At the tail end of a drone's body a pusher motor stands on a firewall. This part continues the body round the motor and lets the cooling air of the whole body out.

Measured from the motor's axis and the firewall's rear face:

- Body outline at the firewall: 78 wide, from 44 below to 30 above the axis. It tapers to 65 wide and 65 high at 29 aft.
- Motor: 49 in diameter, turning, on a cross-shaped mount 3 thick. On either side the mount's arms end 32 from the axis, one 26° above the horizontal and one 45° below it.
- Propeller: its front face turns 70 aft of the firewall.
- M3 nuts in the firewall at 28.5 on either side and 7 below the axis; the driver comes from behind.
- It must come off without removing the motor.
- Loads: airflow and motor vibration only.
- Outdoors in sun and rain; 60 a year.

The shape is a short tapering ring with a free-form section, needed 60 times a year. I print it in nylon powder and paint it, so there is no forming tool for one small piece.

The wall is 1.4 thick and the ring ends 25 behind the firewall, far ahead of the propeller. Its rear is fully open: air leaves between motor and wall, with about 7.5 mm at the sides and 3 mm at the top, the tightest place.

Two ears, 3 thick, reach inward to the screws. They are cut back to a 50.4 circle, so the ring slides over the motor. Small feet on them touch the firewall, while the rim stays 0.3 off it; the screws therefore clamp the ears and do not distort the rim.

The wall closes in behind the ears. A 6.2 channel behind each one lets screw head and driver in straight. These channels reach 31.6 to either side of the axis, and they set the ring's length: the wall's inside comes in that far 26 behind the firewall. So the ring ends 4 short of the given outline, and keeps its full 1.4 beside each channel. In a ring of the full 29 the wall's inside would lie at about 30.9 at the rear rim; the channels would cut 0.7 into it and leave only half the wall, which is little for printed nylon.

CAD program (build123d, mm):

```python
"""Motor cowl. The pod's end round the pusher motor, screwed to the firewall by two ears; the cooling air leaves through it.

x points to port, y aft from the drone's nose, z up. The firewall's rear face is at y = 901, and the motor's axis at x = 0, z = 230.
"""

import math
from bisect import bisect
from functools import cache
from build123d import *

POD_WALL = 1.4
CLEARANCE = {3: 3.4, 4: 4.5, 5: 5.5}
POD = (
    (0, 3, 177, 180, 183, 0, 0, 0.55, 0.55),
    (20, 21, 161, 178, 200, 0.35, 0.25, 0.5, 0.5),
    (60, 43, 143, 183, 227, 0.4, 0.2, 0.5, 0.55),
    (130, 68, 127, 203, 263, 0.4, 0.1, 0.55, 0.63),
    (220, 88, 119, 228, 292, 0.35, 0.05, 0.58, 0.72),
    (330, 98, 116, 245, 305, 0.3, 0.03, 0.6, 0.78),
    (470, 98, 117, 249, 302, 0.25, 0.03, 0.6, 0.78),
    (620, 90, 127, 245, 286, 0.2, 0.03, 0.6, 0.76),
    (720, 76, 141, 240, 271, 0.15, 0.03, 0.6, 0.72),
    (830, 54, 172, 234, 261, 0.05, 0.03, 0.6, 0.62),
    (940, 30, 200, 229, 258, 0, 0, 0.6, 0.6),
)
POD_END, COWL_END, COWL_SCREW = 901, 926, (28.5, 223)  # the cowl's seam, rear rim and screws; further aft the screws' channels would cut into the wall
PUSHER_Z = 230
PUSHER_MOTOR_D = 49
LUG = 3


def block(x0, x1, y0, y1, z0, z1):
    return Solid.make_box(x1 - x0, y1 - y0, z1 - z0, Plane((x0, y0, z0)))


def pairs(*spots):
    return [(s * x, y) for x, y in spots for s in (1, -1)]


def across(y):
    """The plane square to the aircraft at y; its sketch has x to port and z up, and it faces forward."""
    return Plane.XZ.offset(-y)


def blend(rows, y):
    """The row at y, on curves that never overshoot the given rows and run round at the nose."""
    at = [math.sqrt(r[0] - rows[0][0]) for r in rows]
    s = math.sqrt(min(max(y, rows[0][0]), rows[-1][0]) - rows[0][0])
    k = min(bisect(at, s), len(rows) - 1) - 1
    h = at[k + 1] - at[k]
    t, out = (s - at[k]) / h, []
    for column in list(zip(*rows))[1:]:
        rates = [(b - a) / (v - u) for a, b, u, v in zip(column, column[1:], at, at[1:])]
        slopes = [rates[0], *(2 * p * q / (p + q) if p * q > 0 else 0 for p, q in zip(rates, rates[1:])), rates[-1]]
        out.append((1 + 2 * t) * (1 - t) ** 2 * column[k] + t * (1 - t) ** 2 * h * slopes[k] + t * t * (3 - 2 * t) * column[k + 1] + t * t * (t - 1) * h * slopes[k + 1])
    return out


def hull_poles(rows, y, inset=0):
    """Bezier poles (x, z) from keel to chine and from chine to crown, inset under the outside."""
    half, keel, chine, crown, lean_up, lean_down, full_up, full_down = blend(rows, y)
    if inset:
        near = [(blend(rows, y + inset * math.sin(a)), inset * math.cos(a)) for a in map(math.radians, range(-84, 85, 6))]
        half = min(r[0] - d * math.hypot(1, max(lean_up, lean_down)) for r, d in near)
        keel, crown = max(r[1] + d for r, d in near), min(r[3] - d for r, d in near)
    down, up = (chine - keel) * full_down, (crown - chine) * full_up
    return ([(0, keel), (half * full_down, keel), (half - lean_down * down, chine - down), (half, chine)],
            [(half, chine), (half - lean_up * up, chine + up), ((half - lean_up * up) * full_up, crown), (0, crown)])


def hull_section(rows, y, inset=0):
    with BuildSketch() as section:
        with BuildLine():
            for poles in hull_poles(rows, y, inset):
                Bezier(*poles)
                Bezier(*[(-x, z) for x, z in poles])
        make_face()
    return section.sketch


@cache
def hull(rows, inset=0):
    """The pod's whole body; with inset, the room inside it. Stations crowd toward a round nose."""
    round_nose = rows[0][1] < 5
    count, power = (24, 1.8) if rows is POD else (14, 1.6) if round_nose else (16, 1)
    first, last = rows[0][0] + (1.25 * inset if round_nose else 0), rows[-1][0]
    stations = [rows[0][0] + (last - rows[0][0]) * (k / count) ** power for k in range(count + 1)]
    stations = [first, *(y for y in stations if y > first + 1)]
    with BuildPart() as body:
        loft([across(y) * hull_section(rows, y, inset) for y in stations])
    return body.part


def discs(spots, d):
    with BuildSketch() as outline:
        with Locations(*spots):
            Circle(d / 2)
    return outline.sketch


z = COWL_SCREW[1]
with BuildPart() as room:
    add(hull(POD, POD_WALL))
    add(block(-50, 50, POD_END - 1, POD_END + LUG, z - 5, z + 5), mode=Mode.SUBTRACT)
with BuildPart() as cowl:
    add(hull(POD))
    add(block(-50, 50, POD_END + 0.3, COWL_END, 180, 280), mode=Mode.INTERSECT)
    add(room.part, mode=Mode.SUBTRACT)
    extrude(across(POD_END) * discs(pairs(COWL_SCREW), 9), -1)
    extrude(across(POD_END) * discs([(0, PUSHER_Z)], PUSHER_MOTOR_D + 1.4), -LUG - 1, mode=Mode.SUBTRACT)
    extrude(across(POD_END) * discs(pairs(COWL_SCREW), CLEARANCE[3]), -LUG, mode=Mode.SUBTRACT)
    extrude(across(POD_END + LUG) * discs(pairs(COWL_SCREW), 6.2), POD_END - COWL_END, mode=Mode.SUBTRACT)

result = cowl.part
```
